The hub motor of a service robot has a fixed axle, which must be clamped up against the flat underside of a sliding aluminium block. Design the clamp's lower half.

- Axle: 16 mm in diameter, with two horizontal flats 14 mm apart. The upper flat lies on the block.
- Block: 28 mm wide along the axle. It has two M6 threads, 15 mm to either side of the axle's centre. Class 8.8 screws at full torque pull 9 kN each.
- The motor turns the axle with up to 13 N m in either direction, many times a day. No play may develop.
- The clamp moves up and down through an opening in the base plate that is 52 mm long across the axle.
- The wheel must come out downward once this part is off.

Build rate: 400 a year.

Play is what would ruin this joint, so the screws must squeeze the flats and not close on the block. The slot is 13.5 mm deep for a 14 mm axle, which leaves a 0.5 mm gap under the block. It is 16.1 mm wide, to fit round the axle. With 18 kN on flats 7.7 mm wide, the grip resists about 70 N m, five times the motor's torque.

That squeeze bends the cap like a short beam. With 13.5 mm of metal under the axle and the full 28 mm width, the stress is 9,000 N × 13 mm / 850 mm³ = 138 MPa. 6061-T6 yields at about 240 MPa. The total height is therefore 27 mm.

The length of 44 mm leaves 4 mm at each end of the opening. Outline, slot and the two 6.6 mm holes are milled in one set-up; the second only faces the underside.

CAD program (CadQuery, mm):

```python
"""Axle cap. A saddle under the block: its slot is shallower than the axle's flats, so the screws squeeze them. Without it the wheel drops out."""

import cadquery as cq

CLEAR = {3: 3.4, 4: 4.5, 5: 5.5, 6: 6.6, 8: 8.2}  # clearance holes, by thread size
AXLE_D = 16
AXLE_FLATS = 14
BLOCK_W = 28
CAP_L, CAP_H, CAP_GAP, CAP_SCREW_Y = 44, 27, 0.5, 15
SIDES = (1, -1)


cap = (
    cq.Workplane("XY")
    .rect(CAP_L, BLOCK_W)
    .extrude(-CAP_H)
    .edges("|Z")
    .fillet(4)
    .faces(">Z")
    .workplane(origin=(0, 0, 0))
    .rect(AXLE_D + 0.1, BLOCK_W)
    .cutBlind(-(AXLE_FLATS - CAP_GAP))
    .pushPoints([(s * CAP_SCREW_Y, 0) for s in SIDES])
    .hole(CLEAR[6])
)

result = cap
```
